A 2 mm steel rod, the last section of a telescopic antenna, needs an enlarged foot that guides it in a tube of 4.5 mm bore and stops it, against a 48 N pull, under a collar with a 2.2 mm hole. This foot also carries two opposed spring leaves, 16 mm long, whose backs rest on a 3.5 mm diameter and whose 1 mm wide hooks turn inwards just below their lower ends, reaching 1 mm deep. Fully drawn, the rod stands out 347 mm and should not wobble much; the signal passes through the joint, and 60,000 pieces are made a year.

The shape is round, small and must solder, so it is turned from free-cutting brass bar.

At 4.3 mm diameter it runs with 0.2 mm of play. Its length of 29 mm limits the tilt to 0.2/29, which is about 2.4 mm at the rod's tip. The rod is soldered into a cup of 2.1 mm bore, 8 mm deep. A 48 N pull over that 50 mm² joint gives about 1 MPa. The cup's rim meets the collar, so the pull does not pass through the thinner groove.

The groove is 3.5 mm in diameter and 16.2 mm long, which leaves the leaves 0.2 mm of end play while its shoulders drive them. A 1.6 mm cross hole at its lower shoulder takes both hooks.

The part in CadQuery (millimetres):

```python
"""Small slider."""

import cadquery as cq

MIDDLE_D = 5
INNER_D = 2
MIDDLE_WALL = 0.25
MIDDLE_BORE = MIDDLE_D - 2 * MIDDLE_WALL
SLIDE_PLAY = 0.2
SOLDER_PLAY = 0.1
SLIDER_BODY = 21
SLIDER_LAND = 3
SMALL_CUP = 8
LEAF_L = 16
LEAF_PLAY = 0.1
SEAT_L, LEAF_AT = LEAF_L + 2 * LEAF_PLAY, SLIDER_LAND + LEAF_PLAY
HOOK_R = 0.5
HOOK_HOLE = 1.6
HOOK_AT = LEAF_AT - HOOK_R
SMALL_LEAF = (3.5, 1.52, 0.12)
bore = MIDDLE_BORE
groove = SMALL_LEAF[0]
section = INNER_D
cup = SMALL_CUP

seat = (
    cq.Workplane("XY", origin=(0, 0, SLIDER_LAND))
    .circle(bore / 2)
    .circle(groove / 2)
    .extrude(SEAT_L)
)
hook_hole = (
    cq.Workplane("YZ", origin=(0, 0, HOOK_AT))
    .circle(HOOK_HOLE / 2)
    .extrude(bore / 2, both=True)
)

result = (
    cq.Workplane("XY")
    .circle((bore - SLIDE_PLAY) / 2)
    .extrude(SLIDER_BODY + cup)
    .faces(">Z")
    .workplane()
    .hole(section + SOLDER_PLAY, cup)
    .cut(seat)
    .cut(hook_hole)
)
```
